Datum: middle of the lower rim; front −y.

- Upper shell of a bench panel; carries a sloping control case and keeps spills from the electronics.
- Case: 115 mm wide, underside at 36°, lower edge at y −35, z 9.3. Two screws from below, x ±50, where the underside is at y −24.7, z 16.6.
- Eight wires enter the case at x −14, y −22.5.
- Spills run off the case's lower edge and must leave downward past a floor plate at z 0 to 2.
- The floor plate's four screws, at (±61.5, ±44.5), come up through bosses on it that end at z 5.
- Circuit board hangs at z 16.1; holes (51, 36.5), (−51, 44.5), (−2, 28.5).
- Rear openings, x/z, width × height: −35/10.6, 16 × 8.6; −10/8.8, 17 × 13.8; 16/12.8, 13 × 7; 36/12.6, 6 × 4.6.
- Room: 150 × 115 mm.
- Load: 4 N square on the case's upper edge, 99 mm up the slope from its lower edge, with the panel held down.
- 2,000 a year.

Spills decide the shape. The case's lower edge lies in a trough with its floor at z 8.6. Two pipes, 3.7 mm inside at their narrowest, lead from it through the floor plate to z −1.

The wires rise through a chimney, 16.4 × 8 mm inside, whose lowest lip is 8.8 mm above the trough's floor. Two pads, 12 mm wide and 1.3 mm high, hold the case off the ramp so that liquid can run beneath it.

The pads end 23.3 mm up the slope from the case's lower edge and the screws sit at 12.5 mm. A 4 N push on the upper edge thus pulls 4 × 76 / 11 = 28 N, or 14 N a screw. The screw slots in the ramp open under the case, in the pads, 7 mm above the trough's floor.

ABS is moulded with 2 mm walls, at 138 × 104 × 23 mm. Slides form the rear openings and two vent slots on the right. Three bosses under the roof carry the board, and four in the corners take the floor's screws.

CAD program (FreeCAD, mm):

```python
"""Base top."""

import math

import FreeCAD as App
import Part
from FreeCAD import Vector

WALL, DRAFT, ROOT = 2, 1, 0.6  # mouldings: wall, draft and inside radius
BACK = App.Rotation(Vector(1, 0, 0), -90)
RIGHT = App.Rotation(Vector(0, 1, 0), 90)
BOARD_T = 1.6
BASE_W = 138
DEPTH = 104
HEIGHT = 23
CORNER = 5
EDGE = 1.5
BOSS_IN = 7.5
BOSS_Z = 5
SLOPE, FACE_Y, FACE_Z, POCKET_Y = 36, -35.7, 26.6, -46.4  # the lower edge of the case's face, 9.5 mm up the slope from the case's own, and the pocket's front
POCKET_LEAN, TROUGH_Z, PAD_W, PAD_H = 20, 8.6, 12, 1.3  # the pocket is a closed trough; the case lies on two pads
DRAINS, DRAIN_D, DRAIN_BORE = [(x, -38) for x in (-25, 25)], 7, 4  # they lead spills through the floor
CHIMNEY, CHIMNEY_Y, CHIMNEY_T, CHIMNEY_TOP = (16.4, 8), -22.5, 1.3, 12.2  # takes the wires up into the case
VENTS = [(-38.5, 15), (-32, 17.5)]  # y, z on the right wall
POWER_Y = 36.5
POWER_Z = 16.1
POWER_HOLES = [(-51, 0), (51, 8), (2, -8)]
SOCKETS = {"stirrer": (35, 3.9, 16, 8.6), "head": (10, 5.75, 17, 13.8), "charge": (-16, 1.7, 13, 7),
           "switch": (-36, 1.9, 6, 4.6)}  # x on the board, which hangs face down and so is mirrored; depth of the opening's middle under it; opening
CASE_W = 115
CASE_T = 14.5
CASE_SCREWS = [(x, y) for y in (3, 80) for x in (-50, 50)]
LINK_X = -14


def post(d, start, end, draft=DRAFT):
    """A round boss or cored hole along z that narrows from start to end."""
    height = abs(end - start)
    return Part.makeCone(d / 2, d / 2 - height * math.tan(math.radians(draft)), height,
                         Vector(0, 0, start), Vector(0, 0, 1 if end > start else -1))


def rounded(w, l, r, z):
    """The outline of a rectangle with round corners at height z."""
    x, y = w / 2 - r, l / 2 - r
    centres = [(x, y), (-x, y), (-x, -y), (x, -y)]
    arcs = [Part.makeCircle(r, Vector(cx, cy, z), Vector(0, 0, 1), 90 * i, 90 * i + 90)
            for i, (cx, cy) in enumerate(centres)]
    edges = []
    for arc, following in zip(arcs, arcs[1:] + arcs[:1]):
        edges += [arc, Part.makeLine(arc.Vertexes[-1].Point, following.Vertexes[0].Point)]
    return Part.Wire(edges)


def slab(w, l, r, start, end, draft=DRAFT):
    """A block with round corners that narrows from start to end."""
    inset = abs(end - start) * math.tan(math.radians(draft))
    return Part.makeLoft([rounded(w, l, r, start), rounded(w - 2 * inset, l - 2 * inset, r - inset, end)], True, True)


def eased(solid, r):
    """The solid with its top edges rounded."""
    top = max(v.Z for v in solid.Vertexes)
    return solid.makeFillet(r, [e for e in solid.Edges if e.CenterOfMass.z > top - 0.01])


def corners(width, inset):
    return [(x * (width / 2 - inset), y * (DEPTH / 2 - inset)) for y in (-1, 1) for x in (-1, 1)]


def at(solid, points):
    """Copies of the solid at the (x, y) points."""
    return [solid.translated(Vector(x, y, 0)) for x, y in points]


def hood(width):
    """The plain shell with its four corner bosses."""
    shell = eased(slab(width, DEPTH, CORNER, 0, HEIGHT), EDGE)
    shell = shell.cut(eased(slab(width - 2 * WALL, DEPTH - 2 * WALL, CORNER - WALL, 0, HEIGHT - WALL), ROOT))
    bosses = corners(width, BOSS_IN)
    shell = shell.fuse(at(post(6.2, HEIGHT - WALL, BOSS_Z, 0.5), bosses)).removeSplitter()
    return shell.cut(at(post(2.4, BOSS_Z, HEIGHT - WALL, 0.5), bosses))


IN_BASE = App.Placement(Vector(0, FACE_Y, FACE_Z), App.Rotation(Vector(1, 0, 0), SLOPE))  # the case in the base


def on_slope(along, below):
    """The base's (y, z) of a point under the case's face."""
    point = IN_BASE.multVec(Vector(0, along, -below))
    return point.y, point.z


def pocket(wall):
    """The trough in which the case lies, grown by wall."""
    top, low, below = HEIGHT + 1 - wall, TROUGH_Z - wall, CASE_T + PAD_H + wall
    front = [(POCKET_Y - wall + (HEIGHT - z) * math.tan(math.radians(POCKET_LEAN)), z) for z in (top, low)]
    ramp = [on_slope((z - on_slope(0, below)[1]) / math.sin(math.radians(SLOPE)), below) for z in (low, top)]
    points = [Vector(-BASE_W / 2, y, z) for y, z in front + ramp]
    trough = Part.Face(Part.makePolygon(points + points[:1])).extrude(Vector(BASE_W, 0, 0))
    return trough.common(slab(CASE_W + 1 + 2 * wall, 2 * DEPTH, 1, HEIGHT + 2, 0))


def chimney(wall):
    """Its bore, grown by wall; it ends parallel to the case's face."""
    w, l = [size + 2 * wall for size in CHIMNEY]
    shaft = slab(w, l, 0.6 + wall, TROUGH_Z, FACE_Z).translated(Vector(LINK_X, CHIMNEY_Y, 0))
    above = Part.makeBox(BASE_W, 2 * DEPTH, DEPTH, Vector(-BASE_W / 2, -DEPTH, -CHIMNEY_TOP))
    return shaft.cut(above.transformed(IN_BASE.toMatrix()))


def socket_windows(proud=0.5):  # openings in the base's rear wall
    return [slab(wide, high, 1, DEPTH / 2 + proud, DEPTH / 2 - 3, 0).transformed(
                App.Placement(Vector(-x, 0, POWER_Z - BOARD_T - over), BACK).toMatrix())
            for x, over, wide, high in SOCKETS.values()]


def vent_slots(proud=0.5):
    return [slab(4, 1.4, 0.6, BASE_W / 2 + proud, BASE_W / 2 - 3, 0).transformed(
                App.Placement(Vector(0, y, z), RIGHT).toMatrix())
            for y, z in VENTS]


shell = hood(BASE_W).fuse(pocket(WALL)).removeSplitter()

# the pads
pads = [Part.makeBox(PAD_W, DEPTH, WALL, Vector(x - PAD_W / 2, along - DEPTH / 2, -CASE_T - WALL)).transformed(
            IN_BASE.toMatrix())
        for x, along in CASE_SCREWS[:2]]
inside = Part.makeBox(BASE_W, DEPTH, HEIGHT, Vector(-BASE_W / 2, -DEPTH / 2, 0))
pads = [pad.common(inside) for pad in pads]

shell = shell.cut(pocket(0).cut([chimney(CHIMNEY_T)] + pads))
shell = shell.cut(chimney(0)).removeSplitter()

shell = shell.fuse(at(post(DRAIN_D, TROUGH_Z - WALL, -1), DRAINS)).removeSplitter()
shell = shell.cut(at(post(DRAIN_BORE, -1, TROUGH_Z), DRAINS))

for x, along in CASE_SCREWS[:2]:
    y, z = on_slope(along, CASE_T + (PAD_H + WALL) / 2)
    shell = shell.cut(slab(3.4, 4.8, 1.2, z + 4, z - 4, 0.5).translated(Vector(x, y, 0)))

power_posts = [(-x, POWER_Y + y) for x, y in POWER_HOLES]
shell = shell.fuse(at(post(4.8, HEIGHT - WALL, POWER_Z), power_posts)).removeSplitter()
shell = shell.cut(at(Part.makeCylinder(1.8 / 2, 5.5, Vector(0, 0, POWER_Z)), power_posts))

shell = shell.cut(socket_windows() + vent_slots())

result = shell.removeSplitter()
Part.show(result)
```
